Root of a folding drone arm: it holds the arm's tube and turns on the body. Datum: the pivot. In flight the tube rises 7° outward.
- It turns on an M3 bolt in a fork 23.2 mm wide, and must stay where it is put.
- The tube, 18 mm outside, has its axis 9 mm above the pivot and starts 5.5 mm out. Its underside has a 2.6 mm hole 11 mm out. It must not turn or pull out. A ring 6 mm wide with a 22.05 mm bore clamps it from outside.
- Thrust of 12 N acts 197 mm out. The body offers an upright face 5 mm inboard, up to 22 mm above the pivot.
- A latch hook 7 mm wide turns about an upright axis 10 mm inboard. Its 10° cone has a radius of 8.5 mm at 27.5 mm height, and widens downward.
- After folding 90° it stops under a ledge 10 mm wide, 1 mm above the pivot and 5 to 15 mm inboard.
- Three 2 mm leads pass through.
- 1,200 a year.

Thrust gives 2.4 N m about the pivot, and the body's face has to take it. I let only the top 4 mm of the flange touch, with the rest sloping back by up to 0.5 mm. The contact then sits about 20 mm above the pivot, so the force is 118 N, or 1.3 MPa over the 23 mm width.

A tongue on the flange, coned to match the hook, lets the latch draw the joint tight. A spur 9 mm wide below the pivot meets the ledge when the arm is down. Each cheek has a seat 1.05 mm deep for a 1.5 mm rubber ring. With 0.1 mm of play the ring is squeezed 23%, which brakes the arm.

The tube sits 19.5 mm deep in an 18.05 mm bore. The barrel is slit on both sides from 9 mm out to its mouth, so the ring can close it. A threaded hole from below takes an M2.5 screw whose tip keys the tube. Milled 6061-T6 gives these small fits in one piece.

CAD program (FreeCAD, mm):

```python
"""Arm socket. About its pivot, x along the tube. The flange lies on the block in flight, the spur when folded."""

import FreeCAD as App
import Part
from FreeCAD import Vector
from math import radians, sqrt, tan

LEAD_IN = 0.4
KEY_PAD = 12.5  # from a clamp's axis to the seat of the screw whose tip keys the tube
TUBE_SEAT = 18.05
BARREL_D = 22  # outside of the barrel that holds the tube
BLOCK_T = 10
BLOCK_H = 26
DIHEDRAL = 7
PIVOT_X = 10
LUG_R = 4
PIVOT_D = 3.05
WAY_D = 10
SOCKET_W, AXIS_Z, FLANGE_X, SOCKET_FLOOR, SOCKET_L, KNUCKLE_R, BARREL_BLEND = 23, 9, 4.5, 5, 25, 6, 1.5
SEAT_H, SEAT_RELIEF = 4, 0.5  # only the flange's top bears on the block
SPUR_W = 9
SPUR_REACH = 12
SPUR_NOSE = 1
SPUR_END_R = 3
SPUR_RELIEF = (4.1, 7.5)
BRAKE_SEAT = (7.4, 1.05)
SLIT_W, SLIT_FROM, SOCKET_KEY_X = 1, 9, 11
TONGUE_W, TONGUE_H, TONGUE_R = 7, 5.5, 8.5
WEDGE = 10
COLLAR_X = 15
BACK = PIVOT_X - BLOCK_T / 2  # from the pivot to the block's face
SHOULDER_Z = BLOCK_H - LUG_R  # from the pivot to the block's top
X, Y, Z = Vector(1, 0, 0), Vector(0, 1, 0), Vector(0, 0, 1)
LEVEL = App.Placement(Vector(0, 0, 0), App.Rotation(Y, DIHEDRAL))  # the horizontal, seen from an arm


def polygon(points):
    return Part.Face(Part.makePolygon(points + points[:1]))


def keyed_ring():
    """A barrel's outside with a flat pad toward +x, for the screw that keys its tube."""
    barrel = Part.makeCylinder(BARREL_D / 2, SOCKET_L - FLANGE_X)
    t = BARREL_D / 2 * sqrt(0.5)  # the pad's flanks leave the barrel at 45 degrees
    half = 2 * t - KEY_PAD
    pad = polygon([Vector(t, -t, 0), Vector(KEY_PAD, -half, 0), Vector(KEY_PAD, half, 0), Vector(t, t, 0)])
    return barrel.fuse(pad.extrude(Vector(0, 0, COLLAR_X - FLANGE_X)))


def wedge_r(below):
    """The radius of tongue and hook about the latch's axis, so far below the tongue's top."""
    return TONGUE_R + below * tan(radians(WEDGE))


def tongue():
    """On the socket's flange, over the pivot."""
    cone = Part.makeCone(wedge_r(TONGUE_H), wedge_r(0), TONGUE_H)
    cone.rotate(Vector(0, 0, 0), Z, 180)  # the seam away from the tongue
    cone.translate(Vector(-PIVOT_X, 0, 0))
    piece = cone.common(Part.makeBox(2 * BACK, TONGUE_W, TONGUE_H, Vector(-BACK, -TONGUE_W / 2, 0)))
    edges = []
    for e in piece.Edges:
        c = e.CenterOfMass
        if 0.1 < c.z < TONGUE_H - 0.1 and c.x > 0.1 - BACK and abs(c.y) > 1:
            edges.append(e)
    return piece.makeFillet(1, edges)


# flange
side = polygon([
    Vector(u, -BARREL_D, w)
    for u, w in (
        (SEAT_RELIEF - BACK, -BACK),
        (2 * BACK, -BACK),
        (2 * BACK, SHOULDER_Z),
        (-BACK, SHOULDER_Z),
        (-BACK, SHOULDER_Z - SEAT_H),
    )
]).extrude(Vector(0, 2 * BARREL_D, 0))
knuckle = [
    e for e in side.Edges
    if abs(e.CenterOfMass.y) < 0.01 and e.CenterOfMass.x < -1 and e.CenterOfMass.z < -BACK + 0.01
    and e.BoundBox.XLength < 0.1
]
side = side.makeFillet(KNUCKLE_R, knuckle)

# spur
spur = Part.makeBox(2 * BACK, SPUR_W, SPUR_REACH, Vector(-SPUR_NOSE, -SPUR_W / 2, -SPUR_REACH))
spur = spur.cut(Part.makeCylinder(SPUR_RELIEF[0], 2 * SPUR_W, Vector(-SPUR_RELIEF[0], -SPUR_W, -SPUR_RELIEF[1]), Y))
socket = side.fuse(spur).transformed(LEVEL.toMatrix())
size = 4 * SOCKET_L
socket = socket.cut(Part.makeBox(size, size, size, Vector(FLANGE_X, -size / 2, -size / 2)))
socket = socket.makeFillet(SPUR_END_R, [min(socket.Edges, key=lambda e: e.CenterOfMass.z)])

# barrel, its pad downward
barrel = keyed_ring()
barrel.Placement = App.Placement(Vector(FLANGE_X, 0, AXIS_Z), App.Rotation(Y, 90))
socket = socket.fuse(barrel)
root = [
    e for e in socket.Edges
    if abs(e.CenterOfMass.x - FLANGE_X) < 0.001
    and abs(e.CenterOfMass.y) < BARREL_D / 2
    and AXIS_Z - KEY_PAD - 0.5 < e.CenterOfMass.z < AXIS_Z + BARREL_D / 2 + 0.5
]
socket = socket.makeFillet(BARREL_BLEND, root)
socket = socket.common(Part.makeBox(size, SOCKET_W, size, Vector(-size / 2, -SOCKET_W / 2, -size / 2)))

latch = tongue().translated(Vector(0, 0, SHOULDER_Z)).transformed(LEVEL.toMatrix())
socket = socket.fuse(latch).removeSplitter()

# tube seat with its lead-in, and the way through the flange
seat_r = TUBE_SEAT / 2
bore = polygon([
    Vector(x, r, AXIS_Z)
    for x, r in (
        (-SOCKET_L, 0),
        (SOCKET_L, 0),
        (SOCKET_L, seat_r + LEAD_IN),
        (SOCKET_L - LEAD_IN, seat_r),
        (SOCKET_FLOOR, seat_r),
        (SOCKET_FLOOR, WAY_D / 2),
        (-SOCKET_L, WAY_D / 2),
    )
]).revolve(Vector(0, 0, AXIS_Z), X, 360)
socket = socket.cut(bore)

# slit
r = SLIT_W / 2
a = Vector(SLIT_FROM + r, -SOCKET_W, AXIS_Z - r)
b = Vector(SLIT_FROM, -SOCKET_W, AXIS_Z)
c = Vector(SLIT_FROM + r, -SOCKET_W, AXIS_Z + r)
d = Vector(2 * SOCKET_L, -SOCKET_W, AXIS_Z + r)
e = Vector(2 * SOCKET_L, -SOCKET_W, AXIS_Z - r)
outline = Part.Wire([
    Part.Arc(a, b, c).toShape(),
    Part.LineSegment(c, d).toShape(),
    Part.LineSegment(d, e).toShape(),
    Part.LineSegment(e, a).toShape(),
])
socket = socket.cut(Part.Face(outline).extrude(Vector(0, 2 * SOCKET_W, 0)))

# pivot and brake seats
socket = socket.cut(Part.makeCylinder(PIVOT_D / 2, SOCKET_W, Vector(0, -SOCKET_W / 2, 0), Y))
for way in (-1, 1):
    seat = Part.makeCylinder(BRAKE_SEAT[0] / 2, BRAKE_SEAT[1], Vector(0, way * SOCKET_W / 2, 0), Y * -way)
    socket = socket.cut(seat)

# key screw
socket = socket.cut(Part.makeCylinder(2.5 / 2, KEY_PAD, Vector(SOCKET_KEY_X, 0, AXIS_Z), -Z))

result = socket
Part.show(result)
```
